- Holds the fixed sleeve of a hand-wound tailstock on a router table, and lets it go for service.
- The sleeve is 14.98 mm in diameter, with a 2 mm wall. A 10.98 mm quill slides in its 11 mm bore and must stay free once the sleeve is gripped.
- Datum: front face, on the sleeve's axis, which lies 34 mm above the top of the foot.
- The foot is 28 mm long. Its M5 screws come up at 7 and 21 mm from the datum, on the centreline, and enter 11.5 mm. Its 3 mm dowels stand at 14 mm, 8 mm to either side.
- A guide screw stands on top of the sleeve, 2.3 mm ahead of the datum. The handwheel's hub begins 39.7 mm behind it.
- Loads at the tail centre, up to 60 mm ahead of the datum: 150 N along the axis, 50 N across.
- 1,200 a year, indoors, in wood dust.

A set screw would dent a 2 mm wall and jam the quill, so the grip has to go all round. I ream a 15 mm bore through the block and cut a 3 mm slit from it to the top. Two M4 screws draw the slit together. They lie 14.4 mm above the axis, clear of the sleeve, with their heads sunk 4.5 mm into one side.

The block is 25 mm wide, which leaves 5 mm beside the bore, thin enough to flex. It is 28 mm long like the foot, so the grip is spread over nearly two sleeve diameters. Tightening has to be limited, because the quill has only 0.02 mm of play to lose.

The M5 threads are 13.5 mm deep, and the dowels are pressed 6 mm in.

It is milled from 6061 bar, reamed, slit and anodised.

CAD program (CadQuery, mm):

```python
"""Clamp block. The origin lies on the axis, in the front face."""

import math
import cadquery as cq

CENTRE = 44                     # table to axis
EDGE = 0.3                      # broken edge
PITCH = {3: 0.5, 4: 0.7, 5: 0.8, 6: 1, 14: 1}
CLEAR_D = {3: 3.4, 4: 4.5, 5: 5.5}
PRESS = 0.02
FOOT_T = 10
FOOT_SCREW = 5
FOOT_TAP_DEPTH = 13.5
DOWEL_D = 3
DOWEL_IN = 6
TAIL_L = 28
TAIL_W = 25
TAIL_TOP = 64
SLIT_W = 3
TAIL_SCREWS, TAIL_DOWELS = [(7, 0), (21, 0)], [(14, -8), (14, 8)]
CLAMP_SCREW = 4
CLAMP_X = (6, 22)
CLAMP_Z = 58.4
CLAMP_CBORE_D = 8
CLAMP_CBORE_DEPTH = 4.5
SLEEVE_D = 15


def tan(degrees):
    return math.tan(math.radians(degrees))


def turned(outside):
    """A solid turned about Z from (diameter, z) points that start and end on the axis."""
    points = [(d / 2, z) for d, z in outside]
    return cq.Workplane("XZ").polyline(points).close().revolve(360, (0, 0), (0, 1))


def tap_drill_depth(d, depth):
    return depth + 2.5 * PITCH[d]


def tapped(d, depth):
    """The tool shape of a blind tapped hole with a 118 degree point, from z = 0 up."""
    core, deep = d - PITCH[d], tap_drill_depth(d, depth)
    return turned([(0, 0), (d, 0), (d, depth), (core, depth), (core, deep), (0, deep + core / 2 / tan(59))])


def reamed(d, depth):
    """The same for a dowel's blind hole, with its lead-in."""
    pilot, deep, d = d - 0.2, depth + 1, d - PRESS
    return turned([(0, 0), (d + 2 * EDGE, 0), (d, EDGE), (d, depth), (pilot, depth), (pilot, deep), (0, deep + pilot / 2 / tan(59))])


base, top = FOOT_T - CENTRE, TAIL_TOP - CENTRE
sleeve_r = SLEEVE_D / 2

bore = (
    cq.Workplane("XY")
    .polyline([
        (0, 0),
        (0, sleeve_r + EDGE),
        (EDGE, sleeve_r),
        (TAIL_L - EDGE, sleeve_r),
        (TAIL_L, sleeve_r + EDGE),
        (TAIL_L, 0),
    ])
    .close()
    .revolve(360, (0, 0), (1, 0))
)
slit = cq.Workplane("XY").box(TAIL_L, SLIT_W, top, centered=(False, True, False))
clamp_points = [(x, 0) for x in CLAMP_X]

part = (
    cq.Workplane("XY", origin=(0, 0, base))
    .box(TAIL_L, TAIL_W, top - base, centered=(False, True, False))
    .cut(bore)
    .cut(slit)
    .copyWorkplane(cq.Workplane("XZ", origin=(0, -TAIL_W / 2, CLAMP_Z - CENTRE)))
    .pushPoints(clamp_points)
    .hole(CLAMP_SCREW)
    .pushPoints(clamp_points)
    .cboreHole(CLEAR_D[CLAMP_SCREW], CLAMP_CBORE_D, CLAMP_CBORE_DEPTH, TAIL_W / 2)
    .pushPoints(clamp_points)
    .cskHole(CLAMP_CBORE_D, CLAMP_CBORE_D + 2 * EDGE, 90, 1)
)
for places, hole in ((TAIL_SCREWS, tapped(FOOT_SCREW, FOOT_TAP_DEPTH)), (TAIL_DOWELS, reamed(DOWEL_D, DOWEL_IN))):
    for x, y in places:
        part = part.cut(hole.translate((x, y, base)))

result = part
```
